The front end piece of a gear pump hangs the pump on an engine and closes its pressure chamber. Datum: shaft axis at the mounting face, z toward the engine, inlet at -x.

- Engine: SAE J744 B, pilot 101.6 x 9.7, two 14.3 holes at x ±73.
- Pump body, 86 x 101, centred at y -17, meets it at z -20.
- M10 bolts at x ±29, y 11.5 and -45.5 reach 13.3 past that joint, pulling 22.5 kN each.
- Dowels, 5 diameter, enter 6 at y 28.5 and -62.5; the body is aluminium and warms to 70 °C.
- Shaft 21.95, ground up to z -6.1; hold oil at up to 5 bar.
- A seal needs a groove 3 x 1.7, fed with 170 bar oil from x 13 to 16, y -17. Its inner wall: R12.8 round axes y 0 and -34; R5.23 between, centred x -6; legs 1.5 outboard, ending x -21.5.
- 20,000 yearly.

Bolt threads and a thin pressurised rim decide for iron: GJL-300, sand-cast, then turned and milled. The ears are 14 thick, with a 6 high pad behind them to meet the body. A hollow 6 deep in the pilot saves iron.

The tapped holes have 15.7 of thread and an 18 deep core, which leaves a 2 mm floor at the lower pair. That core needs a flat-ended drill: a common 118° point, 2.6 long, would break through the mounting face. With 12.3 of full thread engaged, about 310 mm² shears at 73 MPa.

The shaft hole is 22.4, leaving 1.6 of wall inside the seal groove. As a stub 1.7 high it bends at 3 x 17 x (1.7/1.6)² = 58 MPa.

A bought 22 x 35 x 7 pressure seal sits on a floor at z -13, so its lip runs on the ground shaft. The bore in front is 36, to let it pass freely, with a groove for a circlip. One dowel gets a round hole, the other a 6 mm slot for the body's growth.

CAD program (build123d, mm):

```python
"""Flange."""

import math
from build123d import *

CENTRES = 34
CHAMBER_D = 40
AXES = [(0, CENTRES / 2), (0, -CENTRES / 2)]
BODY_W = 86
BODY_H = 101
CROWN_R, LOBE_R, CROWN_BLEND = 45, 11.5, 15
FLAT_H, LEDGE_ANGLE, LEDGE_BLEND = 57, 25, 3
WAIST_W = 32
BOLT_X, BOLT_Y = 29, 28.5
BOLTS = [(x, y) for y in (BOLT_Y, -BOLT_Y) for x in (-BOLT_X, BOLT_X)]
BOLT_D = 10
BOLT_PITCH = 1.5
TAP_DEPTH = 15.7
TAP_CORE_DEPTH = 18
DOWEL_Y = 45.5
DOWELS = [(0, DOWEL_Y), (0, -DOWEL_Y)]
DOWEL_OUT = 6
DOWEL_SLIP_D = 5.03
DOWEL_SLOT_L = 6  # the lower dowel slides in a slot as the body warms
DOWEL_SLIP_DEPTH = DOWEL_OUT + 2
PILOT_D, PILOT_H, PILOT_CHAMFER = 101.6 - 0.02, 9.7, 1.5
EAR_HOLE_D, EAR_PITCH = 14.3, 146
EAR_HOLES = [(-EAR_PITCH / 2, 0), (EAR_PITCH / 2, 0)]
FLANGE_T, PLATE_T, PLATE_L, PLATE_R, PLATE_ANGLE, EAR_CORNER = 20, 14, 174, 60, 29, 6
SAND_DRAFT, PAD_DRAFT, PAD_OVER, PAD_FILLET = 1.5, 5, 1, 3
CHIN = 4  # the plate's rim under the pad
HUB_D, RIM_D, HOLLOW_DEPTH, HOLLOW_SLOPE, HOLLOW_FILLET = 50, 86, 6, 15, 3  # cast hollow in the pilot
SHAFT_HOLE_D = 22.4
SEAL_D, SEAL_W, SEAL_FLOOR, SEAL_LEAD = 35, 7, -13, 1.4  # seat to DIN 3760
CLIP_BORE_D = 36
CLIP_GROOVE_D = 38
CLIP_GROOVE_W = 1.6
CLIP_Z = SEAL_FLOOR + SEAL_W + SEAL_LEAD / 2
SEAL_SEAT = [(CLIP_BORE_D / 2 + SEAL_LEAD / 3, PILOT_H), (CLIP_BORE_D / 2, PILOT_H - SEAL_LEAD), (CLIP_BORE_D / 2, CLIP_Z),
             (SEAL_D / 2, CLIP_Z - SEAL_LEAD), (SEAL_D / 2, SEAL_FLOOR)]
TRACK_R, TRACK_W, TRACK_DEPTH, TONGUE_X = 12.8, 3, 1.7, 6
LEG_X, LEG_Y = CHAMBER_D / 2, 1.5  # from a gear's axis; the legs end on the body's face, inside its O-ring
FEED_X, FEED_Y = 10, 5.5  # where outlet oil from the waist enters the groove
FEED = [(FEED_X, FEED_Y), ((WAIST_W - TRACK_W) / 2, 0), (FEED_X, -FEED_Y)]
ON_BASE = (Align.CENTER, Align.CENTER, Align.MIN)


def tan(degrees):
    return math.tan(math.radians(degrees))


def turned(points):
    """A solid of revolution about z, from (radius, z) corners."""
    with BuildPart() as solid:
        with BuildSketch(Plane.XZ):
            with BuildLine():
                Polyline(points, close=True)
            make_face()
        revolve(axis=Axis.Z)
    return solid.part


def drafted(outline, start, end, angle):
    """The outline at z = start, narrowing on its way to z = end."""
    with BuildPart() as prism:
        extrude(Pos(0, 0, start) * outline, end - start, dir=(0, 0, 1))
        draft(prism.faces().sort_by(Axis.Z)[1:-1], Plane.XY.offset(start), math.copysign(angle, end - start))
    return prism.part


def parted(outline, low, parting, high, angle):
    """A prism with draft both ways from its parting."""
    return drafted(outline, parting, low, angle) + drafted(outline, parting, high, angle)


def crowned_outline():
    """Two crowns and four bolt lobes: common to body and flange."""
    with BuildSketch() as outline:
        SlotOverall(BODY_H, 2 * CROWN_R, rotation=90)
        Rectangle(2 * (BOLT_X + LOBE_R), BODY_H, mode=Mode.INTERSECT)
        with GridLocations(2 * BOLT_X, 0, 2, 1):
            SlotCenterToCenter(2 * BOLT_Y, 2 * LOBE_R, rotation=90)
        fillet([v for v in outline.vertices() if BOLT_Y + 1 < abs(v.Y) < BODY_H / 2 - 1], CROWN_BLEND)
    return outline.sketch


def body_outline(stock=0):
    x, y = BODY_W / 2 + stock, FLAT_H / 2 - stock * tan(LEDGE_ANGLE)
    ridge = y + x * tan(LEDGE_ANGLE)
    with BuildSketch() as outline:
        add(crowned_outline())
        Polygon((x, -y), (x, y), (0, ridge), (-x, y), (-x, -y), (0, -ridge), align=None)  # port flats
        fillet([v for v in outline.vertices() if FLAT_H / 2 + 1 < abs(v.Y) < FLAT_H / 2 + LEDGE_BLEND], LEDGE_BLEND)
    return outline.sketch


def track_line(out, leg_x):
    """The 3, so far out from its low-pressure edge: the tongue, a lobe round each bush, and two legs."""
    r, leg_y = TRACK_R + out, LEG_Y + out
    start = -90 - math.degrees(math.atan(2 * TONGUE_X / CENTRES))
    with BuildLine(mode=Mode.PRIVATE) as line:
        CenterArc((-TONGUE_X, 0), math.hypot(TONGUE_X, CENTRES / 2) - r, 180, start)
        lobe = CenterArc(AXES[0], r, start, 180 - start - math.degrees(math.asin(leg_y / r)))
        Line(lobe @ 1, (-leg_x, CENTRES / 2 + leg_y))
        mirror(about=Plane.XZ)
    return line.wire()


def track_outline():
    return Face(track_line(TRACK_W / 2, LEG_X).offset_2d(TRACK_W / 2))


def joint_rooms():
    """Seal groove and dowel holes, to cut into the joint face; here that face is z = 0, midway between the gears' axes."""
    with BuildPart() as rooms:
        with BuildSketch():  # seal groove, fed with outlet oil
            add(track_outline())
            for feed in (FEED[:2], FEED[1:]):
                SlotArc(Edge.make_line(*feed), TRACK_W)
        extrude(amount=TRACK_DEPTH)
        with BuildSketch():
            with Locations(DOWELS[0]):
                Circle(DOWEL_SLIP_D / 2)
            with Locations(DOWELS[1]):
                SlotOverall(DOWEL_SLOT_L, DOWEL_SLIP_D, rotation=90)
        extrude(amount=DOWEL_SLIP_DEPTH)
    return rooms.part


def grown(outline, amount):
    """An outline of the body, made larger and seen from the drive shaft."""
    with BuildSketch() as larger:
        add(Pos(AXES[1]) * outline)
        offset(amount=amount)
    return larger.sketch


def plate_outline():
    apex = PLATE_R / math.cos(math.radians(PLATE_ANGLE))
    tip = apex / tan(PLATE_ANGLE)
    with BuildSketch() as outline:
        Polygon((tip, 0), (0, apex), (-tip, 0), (0, -apex), align=None)
        fillet([v for v in outline.vertices() if abs(v.X) < 1], PLATE_R)
        Circle(PLATE_L / 2, mode=Mode.INTERSECT)
        fillet([v for v in outline.vertices() if abs(v.X) > PLATE_R and abs(v.Y) > 1], EAR_CORNER)
        add(grown(crowned_outline(), CHIN))
        fillet([v for v in outline.vertices() if abs(abs(v.X) - BOLT_X - LOBE_R - CHIN) < 0.01 and v.Y > 0.1 - BOLT_Y - CENTRES / 2], CHIN / 2)
    return outline.sketch


def flange_casting(stock=0):
    """The flange without its holes, parted at the plate's back; z = 0 is the mounting face."""
    with BuildPart() as casting:
        with BuildSketch(Plane.XY.offset(-PLATE_T)):
            Circle(PLATE_L)
        extrude(amount=PLATE_T + stock)
        add(drafted(grown(body_outline(), PAD_OVER), -PLATE_T, -FLANGE_T - stock, PAD_DRAFT))
        fillet([e for e in casting.edges().filter_by_position(Axis.Z, -PLATE_T - 0.1, -PLATE_T + 0.1) if e.length < PLATE_L], PAD_FILLET)
        add(parted(plate_outline(), -2 * PLATE_T, -PLATE_T, PLATE_T, SAND_DRAFT), mode=Mode.INTERSECT)
        with BuildSketch():
            Circle(PILOT_D / 2 + stock)
        extrude(amount=PILOT_H + stock, taper=SAND_DRAFT if stock else 0)
        floor, top = PILOT_H - HOLLOW_DEPTH, PILOT_H + stock
        below, above = HOLLOW_DEPTH * tan(HOLLOW_SLOPE), stock * tan(HOLLOW_SLOPE)
        add(turned([(HUB_D / 2 - above, top), (HUB_D / 2 + below, floor), (RIM_D / 2 - below, floor), (RIM_D / 2 + above, top)]), mode=Mode.SUBTRACT)
        fillet(casting.edges().filter_by_position(Axis.Z, floor - 0.1, floor + 0.1), HOLLOW_FILLET)
    return casting.part


joint = Pos(0, -CENTRES / 2, -FLANGE_T)
with BuildPart() as flange:
    add(flange_casting())
    chamfer(flange.edges().group_by(Axis.Z)[-1].sort_by(SortBy.LENGTH)[-1], PILOT_CHAMFER)
    Hole(SHAFT_HOLE_D / 2)
    add(turned([(0, PILOT_H), *SEAL_SEAT, (0, SEAL_FLOOR)]), mode=Mode.SUBTRACT)
    with Locations((0, 0, CLIP_Z)):
        Cylinder(CLIP_GROOVE_D / 2, CLIP_GROOVE_W, align=ON_BASE, mode=Mode.SUBTRACT)
    with Locations(EAR_HOLES):
        Hole(EAR_HOLE_D / 2)
    with Locations(joint * Rot(180, 0, 0)), Locations(BOLTS):
        CounterBoreHole((BOLT_D - BOLT_PITCH) / 2, BOLT_D / 2, TAP_DEPTH, TAP_CORE_DEPTH)
    add(joint * joint_rooms(), mode=Mode.SUBTRACT)

result = flange.part
```
